We need the housing that joins a leg's screw, motor and foot bar in a motion platform, and encloses the belt between them. Datum is the screw's axis on the upper face. Above sits a 60 mm square bearing block with a 44 mm pilot and M6 screws at (±23, ±23). The motor stands at x = 77.5, adjustable by ±1.5: pilot 50 mm, M5 screws on a 49.5 mm square. Pulleys of 42 mm hang, with their fixings, up to 40 mm below the face. A clamp plate, 58.5 mm wide and reaching x = 108.25, slides under the motor on M3 shoulder screws at (38, ±12). Below, a cover takes M3 at (−24, ±34) and (98, ±34), and the foot bar, with a notch 76.2 mm wide, takes M6 at (±8, ±31). Thrust reaches 4 kN. Make 450 a year, for indoor use.

The leg's whole thrust runs through this housing, and its upper face must hold screw and motor parallel. I mill it from 6061-T6: one 148 × 76 × 44 mm block, with a pocket open from below and an 8 mm roof.

The walls are 8 mm along the belt, but over the foot bar they thicken to 14 mm. These lugs take the M6 threads, 16 mm deep. They also reach 6 mm under each edge of the bearing block, so thrust goes straight down into them: about 360 mm² at 4 kN is 11 MPa. The 48 mm between the lugs still clears a 42 mm pulley by 3 mm a side.

The motor's pilot and screw holes are slots with 3 mm of travel, so the belt is tensioned by sliding the motor with the cover on. The pocket ends at 108.5 mm, just past the clamp plate at full travel. Its corners have a 6.5 mm radius for the cutter.

The model, in CadQuery:

```python
"""Belt case. Its origin is on the screw's axis in the lower face, so the brief's datum, on the upper face, is at z = 44."""

import cadquery as cq

LEAD_IN = 0.5
PITCH = {3: 0.5, 4: 0.7, 5: 0.8, 6: 1, 8: 1.25, 10: 1.5}
CLEARANCE = {3: 3.4, 4: 4.5, 5: 5.5, 6: 6.6, 10: 11}
TRUNNION_SCREWS = (16, 62)
CASE_IN, CASE_OUT, CASE_W, CASE_H, CASE_CORNER = 36, 112, 76, 44, 3
CASE_ROOF = 8
REGISTER_PLAY = 0.1
POCKET_IN, POCKET_OUT, POCKET_W, POCKET_CORNER = 29.5, 108.5, 60, 6.5
LUG_L, LUG_GAP = 30, 48  # the walls thicken over the trunnion
COVER_SCREWS = [(x, y) for x in (-24, 98) for y in (-34, 34)]
COVER_TAP, TRUNNION_TAP = 7.5, 16
MOTOR_X, TENSION = 77.5, 3  # belt centres, and the travel of the motor in its slots
KEEPERS = ((38, -12), (38, 12))
MOTOR_PILOT = 50
MOTOR_HOLES = 49.5
PORTS = 46
HOUSING_PILOT_D = 44


def grid(width, depth):
    """The four corners of a centred hole pattern."""
    return [(a * width / 2, b * depth / 2) for a in (-1, 1) for b in (-1, 1)]


def blind_thread(m, depth):
    """A tapped hole up from the origin, with the run-out and the point of its tap drill."""
    core, drilled = (m - PITCH[m]) / 2, depth + 3 * PITCH[m]
    return (
        cq.Workplane("XZ")
        .polyline([(0, 0), (m / 2, 0), (m / 2, depth), (core, depth), (core, drilled), (0, drilled + 0.36 * core)])
        .close()
        .revolve(360, (0, 0, 0), (0, 1, 0))
    )


def pocket_corners():
    """The belt room, as corners (x, y)."""
    wide, narrow, lug = POCKET_W / 2, LUG_GAP / 2, LUG_L / 2
    ramp = (POCKET_W - LUG_GAP) / 2
    upper = [(POCKET_OUT, wide), (lug + ramp / 2, wide), (lug - ramp / 2, narrow),
             (ramp / 2 - lug, narrow), (-lug - ramp / 2, wide), (-POCKET_IN, wide)]
    return upper + [(x, -y) for x, y in upper[::-1]]


pocket = (
    cq.Workplane("XY")
    .polyline(pocket_corners())
    .close()
    .extrude(CASE_H - CASE_ROOF)
    .edges("|Z")
    .fillet(POCKET_CORNER)
)

case = (
    cq.Workplane("XY")
    .moveTo((CASE_OUT - CASE_IN) / 2, 0)
    .rect(CASE_IN + CASE_OUT, CASE_W)
    .extrude(CASE_H)
    .edges("|Z")
    .fillet(CASE_CORNER)
    .cut(pocket)
    .pushPoints([(0, 0)])
    .circle(HOUSING_PILOT_D / 2)
    .cutBlind(CASE_H)
    .faces(">Z")
    .edges(cq.selectors.RadiusNthSelector(-1))
    .chamfer(LEAD_IN)
    .pushPoints(grid(PORTS, PORTS))
    .circle(CLEARANCE[6] / 2)
    .cutBlind(CASE_H)
    .pushPoints(KEEPERS)
    .circle(3 / 2)
    .cutBlind(CASE_H)
)

# the motor is drawn outward by a spring balance to tension the belt, with the cover on
pilot = MOTOR_PILOT + 2 * REGISTER_PLAY
case = (
    case.pushPoints([(MOTOR_X, 0)])
    .slot2D(TENSION + pilot, pilot)
    .cutBlind(CASE_H)
    .pushPoints([(MOTOR_X + x, y) for x, y in grid(MOTOR_HOLES, MOTOR_HOLES)])
    .slot2D(TENSION + CLEARANCE[5], CLEARANCE[5])
    .cutBlind(CASE_H)
)

for m, depth, places in ((3, COVER_TAP, COVER_SCREWS), (6, TRUNNION_TAP, grid(*TRUNNION_SCREWS))):
    hole = blind_thread(m, depth)
    for x, y in places:
        case = case.cut(hole.translate((x, y, 0)))

result = case
```
